Our satellite antenna is an array of stacked radiating elements. You are designing the upper one, for the band at 1570 MHz. There are 36 in the array and we build one array a year.

Its centre is the datum.
- It lies on a 10 mm layer of light foam. Under the foam, on the same centre, is a 106 mm metal disc that acts as its ground.
- Two feed probes, 1.5 mm thick, come up through the foam at (-28, 0) and (0, -28). They carry equal power a quarter-cycle apart, for circular polarisation. Each has a collar 13 mm across on which your element rests, and ends 0.5 mm above it.
- Neighbouring elements stand at least 170 mm apart.

It must be soldered to both probes, and it sees no load beyond its own weight at 10 g.

Both probes must see the same element, so its shape has to repeat after a quarter turn. A square would do that too, but a disc keeps an even margin, 8.5 mm, to the edge of the round ground beneath it. Copper conducts and solders well, and laser cutting from sheet needs no die for 36 pieces.

The diameter sets the frequency. On 10 mm of foam the field bulges past the edge, and the disc acts about 1.25 times as wide as it is. With 89 mm, 1.841 x 3e8 / (2π x 0.0445 x 1.25) gives 1.58 GHz, close to the band. The final tuning has to be measured.

Two 1.6 mm holes at the given places slip over the 1.5 mm probes. That small gap fills with solder, while the collars carry the disc.

The sheet is 0.5 mm thick. Current at this frequency uses only a few micrometres of it. The rest keeps the disc flat in handling, and brings its top level with the probes' ends.

The model, in CadQuery:

```python
"""Upper patch."""

import cadquery as cq

PROBE_HOLE = 1.6
UPPER_PATCH_D = 89
PATCH_T = 0.5
PROBE_R = 28

UPPER_PROBE = [(-PROBE_R, 0), (0, -PROBE_R)]

result = (
    cq.Workplane("XY")
    .circle(UPPER_PATCH_D / 2)
    .pushPoints(UPPER_PROBE)
    .circle(PROBE_HOLE / 2)
    .extrude(PATCH_T)
)
```
